- Visible outer shell of the left leaf of a robot's cabinet door, with a place for fingers to pull it open. No handle may stand out.
- Datum: the seam between the leaves, the floor, and the front of the flat steel pan that closes the leaf's back.
- The robot's front is a bow of 800 radius, 50 ahead of the pan at the seam.
- Room: 248 out from the seam, heights 277 to 929. The sill below is an arc of 953 radius, lowest at the seam, with a corner of 71 radius at the hinge side. The right leaf starts 1 mm away.
- Three 12 mm ribs, bonded in behind it at heights 390, 630 and 870, bear on the pan and are screwed to it.
- A finger cup with a 50 × 16 mouth is bonded on from below, 37 from the seam and 30 ahead of the pan.
- Load: 100 N pull by hand.
- Disinfectant daily. 200 a year.

A bowed shell this size, 200 times a year, suits formed ABS sheet. The wall is drawn at 2.5 mm. Forming stretches the sheet to about 1.4 times its area, so it must start at 3.5 mm, and the deep corners at the seam still come out thinner. A hollow tool gives the show face its shape. The side walls have 1.5° of draft, and the front edges are rounded to 4 mm.

The shell is 50 mm deep at the seam and about 12 mm at the hinge side, as the bow dictates. Its foot is arched.

Instead of a handle, a recess 30 mm deep is sunk into the top edge. Its ledge lies 20 mm below the top at the front and slopes upward going in, which also lets the shell leave the tool. A slot in the ledge opens into the finger cup, so the fingers have a wall to pull on. Below the recess runs a shallow field, up to 4 mm deep.

The rim ends 0.2 mm short of the pan, so the ribs carry the load.

CAD program (build123d, mm):

```python
"""Left door skin, as it sits in the robot: x = 0 is the seam, with the leaf toward -x; z = 0 is the floor; y runs to the rear, and the pan's front is at y = -330."""

import math
from functools import cache
from build123d import *

BOTH = (1, -1)  # to the rear, to the front
FRONT = -380
TOP = 1080
NOSE_R = 800
RIM_PLAY = 0.2
DOOR_X, DOOR_Z, DOOR_BACK, DOOR_WALL, DOOR_GAP = 245, (280, 925), -330, 2.5, 1
DOOR_ARCH_R, DOOR_FOOT_R, DOOR_TOP_R, DOOR_DRAFT = 950, 68, 15, 1.5
GRIP_X, GRIP_H, GRIP_DEPTH, GRIP_RISE = 110, 20, 30, 8
SCOOP_X, SCOOP_Z, SCOOP_DEPTH = (70, 91), (825, 912), 4  # the field under the recess: half width and height, where it runs out and at its head
LEDGE_SHARE = 0.75  # of the wall, by which the inside of the recess's ledge drops
CUP_AT = (37, -360)
CUP = (50, 16)


def tan(a):
    return math.tan(math.radians(a))


def cos(a):
    return math.cos(math.radians(a))


def facing(y):
    """The plane across the robot at y, seen from the front: x to the right, z up."""
    return Plane.XZ.offset(-y)


def nose_y(x, inset=0):
    return FRONT + NOSE_R - math.sqrt((NOSE_R - inset) ** 2 - x * x)


def door_outline(grow, top=DOOR_Z[1], seam=None):
    """Both doors seen from the front, grown all round; with seam, the right one from there on."""
    x, r = DOOR_X + grow, DOOR_ARCH_R + grow
    left = -x if seam is None else seam
    foot = lambda u: (u, DOOR_Z[0] + DOOR_ARCH_R - math.sqrt(r * r - u * u))
    with BuildSketch() as s:
        with BuildLine():
            ThreePointArc(foot(left), foot((left + x) / 2), foot(x))
            Polyline(foot(x), (x, top + grow), (left, top + grow), foot(left))
        make_face()
        fillet([v for v in s.vertices() if abs(v.X) > x - 1 and v.Y < 500], DOOR_FOOT_R + grow)
        fillet([v for v in s.vertices() if abs(v.X) > x - 1 and v.Y > 500], DOOR_TOP_R + grow)
        if seam is not None:
            fillet(s.vertices().group_by(Axis.X)[0], 6 + grow)
    return s.sketch


def grip_outline(low):
    """The finger recess seen from the front: a ledge low under the door's top, with a slanted end."""
    top, more = DOOR_Z[1], low - GRIP_H
    with BuildSketch() as s:
        Polygon((-20, top - low), (GRIP_X - GRIP_H + 0.4 * more, top - low), (GRIP_X + GRIP_H + 1.4 * more, top + GRIP_H), (-20, top + GRIP_H), align=None)
    return s.sketch


def scoop_outline(grow):
    """Seen from the front, its edge carries the slanted end of the finger recess on down the door."""
    (foot, head), (low, high), top = (x + grow for x in SCOOP_X), SCOOP_Z, DOOR_Z[1] + 10
    with BuildSketch() as s:
        with BuildLine():
            Polyline((head, high), (head, top), (-20, top), (-20, low - 10), (foot, low - 10), (foot, low))
            TangentArc((foot, low), (head, high), tangent=(0, 1))
        make_face()
    return s.sketch


def scoop(o):
    """What is sunk into the bow under the recess: a floor that leans back, and a bevel of 45 degrees."""
    (low, high), y, reach = SCOOP_Z, nose_y(SCOOP_X[1]) + o / cos(45), 10
    with BuildPart() as p:
        loft([facing(y + way * reach) * scoop_outline(-way * reach) for way in BOTH])
        with Locations((0, FRONT + NOSE_R, low)):
            Cone(NOSE_R - o + 2 * SCOOP_DEPTH, NOSE_R - o - 2 * SCOOP_DEPTH, 4 * (high - low), mode=Mode.SUBTRACT)
    return p.part


@cache
def door_body(o):
    sunk = scoop(o)
    grow = lambda y: -o - (DOOR_BACK - y) * tan(DOOR_DRAFT)
    with BuildPart() as p:
        loft([facing(y) * door_outline(grow(y), seam=DOOR_GAP / 2 - grow(y)) for y in (DOOR_BACK + 12, FRONT - 20)])
        with BuildSketch():
            with Locations((0, FRONT + NOSE_R)):
                Circle(NOSE_R - o)
        extrude(amount=TOP, mode=Mode.INTERSECT)
        fillet(p.faces().sort_by(Axis.Y)[0].edges(), 4 - o)
        loft([facing(FRONT + way * GRIP_DEPTH + o) * grip_outline(GRIP_H - way * GRIP_RISE + LEDGE_SHARE * o) for way in BOTH], mode=Mode.SUBTRACT)
        add(sunk, mode=Mode.SUBTRACT)
    return p.part


CUP_SLOPE = GRIP_RISE / GRIP_DEPTH
CUP_Z = DOOR_Z[1] - GRIP_H - LEDGE_SHARE * DOOR_WALL + (CUP_AT[1] - FRONT - DOOR_WALL) * CUP_SLOPE  # the underside of the ledge


def cup_outline(grow=0):
    with BuildSketch() as s:
        RectangleRounded(CUP[0] + 2 * grow, CUP[1] + 2 * grow, 6 + grow)
    return s.sketch


def make_right_door_skin():
    with BuildPart() as p:
        add(door_body(0))
        add(door_body(DOOR_WALL), mode=Mode.SUBTRACT)
        split(bisect_by=facing(DOOR_BACK - RIM_PLAY))
        extrude(Pos(*CUP_AT, CUP_Z) * cup_outline(), 8, both=True, mode=Mode.SUBTRACT)
    return p.part


with BuildPart() as p:
    add(mirror(make_right_door_skin(), Plane.YZ, mode=Mode.PRIVATE))

result = p.part
```
